The hand holds this part when it lifts the lid of a small charcoal grill or carries the grill by its sides. There are three on each grill, so the yearly need is 30,000. It sits on the outside of a flat steel strap, 12 mm wide and 2.28 mm thick, that runs along its length and bends away at both ends; the bracket is 54 mm long over these two bends, and the grip must not reach past them. Two M3 × 12 button screws, 24 mm apart and centred on the strap, pass through both pieces to nuts behind the strap. Their heads are 5.7 mm across and 1.65 mm high. The strap may get hot, the grip is used outdoors, and it takes up to 48 N across the strap's width.

Little heat should pass from strap to hand, so the material must conduct poorly and still bear the pressure of the screw heads. Bamboo does both. It is routed from a planed blank, back first and then face, with the grain along the length, and oiled.

The block is 49 × 20 × 9.5 mm, within the bracket's 54 mm. A groove 12.6 mm wide and 3.5 mm deep runs the full length of the back. The strap lies in it with 0.3 mm each side, which stops the grip from turning, and its edges sit 1.2 mm below the back of the bamboo.

The 3.4 mm screw holes have recesses 6.2 mm across and 3 mm deep, so the heads lie 1.35 mm below the face and 3 mm of bamboo stays under them. The heads are steel, and the screws join them to a strap that may be hot; in recesses 1 mm deep they would stand 0.65 mm proud, where the hand presses. The deeper recesses need shorter screws, so the designer of the screws is asked for M3 × 10 in place of M3 × 12, which would stick out 2 mm further behind the strap, towards the fingers. Fingertips can still touch the strap and nuts at the open back, so a hot grill must be handled with gloves, and its instructions must say so. A 2 mm bevel round the face and 3.5 mm corners take off the sharp edges.

The model, in FreeCAD:

```python
"""Grip."""

import FreeCAD as App
import Part
from FreeCAD import Vector

GRIP_L, GRIP_W, GRIP_T, GRIP_CORNER, GRIP_BEVEL = 49, 20, 9.5, 3.5, 2
GRIP_GROOVE_W, GRIP_GROOVE, GRIP_PITCH, GRIP_SINK_D, GRIP_SINK = 12.6, 3.5, 24, 6.2, 3  # sunk to keep hot screw heads off the hand
M3_HOLE = 3.4

groove = Part.makeBox(GRIP_L, GRIP_GROOVE_W, GRIP_GROOVE, Vector(-GRIP_L / 2, -GRIP_GROOVE_W / 2, 0))

grip = Part.makeBox(GRIP_L, GRIP_W, GRIP_T, Vector(-GRIP_L / 2, -GRIP_W / 2, 0))
uprights = [e for e in grip.Edges if e.BoundBox.ZLength > GRIP_T / 2]
grip = grip.makeFillet(GRIP_CORNER, uprights)
top = max(grip.Faces, key=lambda f: f.CenterOfMass.z)
grip = grip.makeChamfer(GRIP_BEVEL, top.Edges)
grip = grip.cut(groove)

for x in (-GRIP_PITCH / 2, GRIP_PITCH / 2):
    hole = Part.makeCylinder(M3_HOLE / 2, GRIP_T, Vector(x, 0, 0))
    sink = Part.makeCylinder(GRIP_SINK_D / 2, GRIP_SINK, Vector(x, 0, GRIP_T - GRIP_SINK))
    grip = grip.cut(hole).cut(sink)

result = grip
Part.show(result)
```
